- A lift cylinder pushes a scissor frame through a pair of these, which sit on a cross beam.
- Datum: the beam's centre; y along the scissor arm, z square to it.
- Beam: square tube 60 x 60, corner radius 12. The lugs' middles are 37.5 to each side of the cylinder.
- Cylinder eye: 50 across, centred at y = 133, z = 70, on a 25 mm pin. With its bushes it is 62 wide. The pin's shank is 24.95; its seat under the head is 25.04 and is pressed into one lug.
- Load at the relief valve: 43.6 kN on the pair. It is worst with the lift folded, when the push points along (-0.89, 0.46).
- The load comes with every lift, for years.
- Needed: 120 a year.

At 21.8 kN a lug, with the eye 150 mm from the beam's centre, bending decides the shape. I cut it from 12 mm S355 plate and thread it over the beam through a 60.8 mm square window with corners of 9.6, so that welds run round the tube on both faces and carry the twist. Cold-formed tube sold as 60 may measure 60.6, with corners as tight as 1.6 times its 6 mm wall, or 9.6; a window of 60.2 with corners of 12 would jam on it. The tube's sides may also bulge by 0.5 each, to 61.6 across the middle, which this window doesn't cover. Before the plate is cut, the delivered tube must be measured there too, and if it is over 60.6, the window drawn 0.2 over it. Round a tube of just 60 with corners of 12, the window leaves 0.4 on each side and 1.6 at the corners, so the welder centres the tube and adds the gap to the fillet's leg. The arm doublers, the plates at the beam's ends, are threaded on the same tube, and I ask their designer for the same window.

The body is 88 high round the window and leans out to the eye. The weakest section runs slantwise across the neck, just clear of the window's corner, and is about 84 deep. There the push has a lever of about 92 mm: 21,800 x 92 = 2.0 kN m over 12 x 84² / 6 = 14,100 mm³, or 142 MPa. The push also squeezes the section with 8,900 / (12 x 84) = 9 MPa, so its upper edge sees 151 MPa, or 43% of yield. Repeated lifting is judged at the weld toes, not by yield. Even if the full 151 MPa reached them, a fillet weld's toe of fatigue class 63 lasts 2,000,000 x (63 / 151)³ = 145,000 lifts, or 40 a day for ten years.

At the eye the pin bears with 21,800 / (25 x 12) = 73 MPa, and at least 16 mm of plate stands round the hole. The two 25 mm holes are reamed to H7 in line after welding, so the pin's shank goes through both without binding, and its seat presses into one with 0.02 to 0.04 of interference.

The model, in CadQuery:

```python
"""Rod lug."""

import cadquery as cq

HEAVY = 12
WELD_GAP = 0.2
PIN_D = 25
BEAM = 60
BEAM_OVER, TIGHT_CORNER = 0.6, 1.6  # cold-formed tube may be this much larger, and its corners as tight as this many walls
LUG_BEAM_WALL = 6  # the rod's offset lugs twist this beam
ROD_EYE, LUG_BEAM = (255, 70), (122, 0)  # along and across the scissor arm, from the pin at its end


def beam_window(wall):
    """Where a lug is threaded on its square beam; it passes the largest tube with the tightest corners, if the sides are flat."""
    size = BEAM + BEAM_OVER + WELD_GAP
    return (
        cq.Workplane("YZ")
        .rect(size, size)
        .extrude(HEAVY, both=True)
        .edges("|X")
        .fillet(TIGHT_CORNER * wall)
    )


def make_rod_lug():
    """Offset lug for the cylinder's rod"""
    y, z = ROD_EYE[0] - LUG_BEAM[0], ROD_EYE[1] - LUG_BEAM[1]
    corners = [(-44, -44, 14), (44, -44, 20), (y + 31, z - 18, 26), (y + 31, z + 29, 26), (y - 15, z + 29, 26), (20, 44, 40), (-44, 44, 14)]
    lug = cq.Workplane("YZ").polyline([(u, v) for u, v, r in corners]).close().extrude(HEAVY / 2, both=True)
    for u, v, r in corners:
        lug = lug.edges("|X").edges(cq.selectors.NearestToPointSelector((0, u, v))).fillet(r)
    lug = lug.cut(beam_window(LUG_BEAM_WALL))
    pin = cq.Workplane("YZ").center(y, z).circle(PIN_D / 2).extrude(HEAVY, both=True)
    return lug.cut(pin)


result = make_rod_lug()
```
